- Drives the belt that turns a robot's head, one to one; 2 a year.
- Partner: a 24-tooth HTD 5M pulley with flanges 10.4 apart, 47.5 away.
- Belt: 9 wide, 43 teeth, its middle 6.5 above the servo horn's face.
- Servo horn: 20 across, four M3 threads on a 14 circle; stall torque 3 N m.
- A journal of 7.97 diameter stands on the horn's axis and passes right through.
- A bearing plate lies 17.9 above the horn's face; the screw heads must stay below it.

One to one means 24 teeth here too. Toothed bar is sold with this profile, so I saw off 13 mm, face it, ream the 8 mm bore and drill four 3.2 mm holes for the horn's screws. Cutting teeth for two pieces a year would make no sense.

There are no flanges, because the partner's keep the belt in line. They let it wander 0.7 mm either way, so it covers 1.3 to 11.7 mm above the horn. The 13 mm length holds it with a little to spare, and leaves 4.9 mm below the bearing plate for the screw heads.

Torque passes through the four screws: 3 N m at 7 mm radius is about 107 N on each at stall. The journal only centres the pulley. Between its bore and the screw holes 1.4 mm of metal remains. The bar is 6061, tumbled after drilling.

The model, in FreeCAD:

```python
"""Pan servo pulley."""

import math
import FreeCAD as App
import Part
from FreeCAD import Vector

BEARING_MR148 = (8, 14, 4)
HORN_PCD = 14
TOOTH = 5
TOOTH_DEPTH = 2.1
BELT_LAND = 0.57
PAN_BELT = (24, 24, 47.5, 43, 9)  # teeth on the shaft and the servo, centres, teeth and width of the belt
SERVO_PULLEY_L = {PAN_BELT: 13}  # cut from toothed bar, and screwed to a stock horn
JOURNAL_D = BEARING_MR148[0]
HUB_HOLE = 3.2


def circle_of(pcd, count=4, start=45):
    return [Vector(pcd / 2 * math.cos(a), pcd / 2 * math.sin(a), 0) for a in (math.radians(start + 360 * k / count) for k in range(count))]


def rods(points, d, length):
    return [Part.makeCylinder(d / 2, length, p) for p in points]


def pulley_outline(teeth, phase=0):
    """The corners of an HTD 5M pulley's section."""
    r = pitch_radius(teeth) - BELT_LAND
    return [Vector(q * math.cos(t), q * math.sin(t), 0) for k in range(teeth) for u, q in ((-1.7, r), (-1.1, r - TOOTH_DEPTH), (1.1, r - TOOTH_DEPTH), (1.7, r))
            for t in [math.radians(phase + 360 * k / teeth) + u / r]]


def servo_pulley(sizes):
    """A length of stock toothed bar that stands on the servo's horn. The flanges of the shaft's pulley guide the belt."""
    length = SERVO_PULLEY_L[sizes]
    corners = pulley_outline(sizes[1])
    part = Part.Face(Part.makePolygon(corners + corners[:1])).extrude(Vector(0, 0, length))
    part = part.cut(rods([Vector(0, 0, 0)], JOURNAL_D, length))
    return part.cut(rods(circle_of(HORN_PCD), HUB_HOLE, length))


def make_pan_servo_pulley():
    return servo_pulley(PAN_BELT)


def pitch_radius(teeth):
    return teeth * TOOTH / (2 * math.pi)


result = make_pan_servo_pulley()
Part.show(result)
```
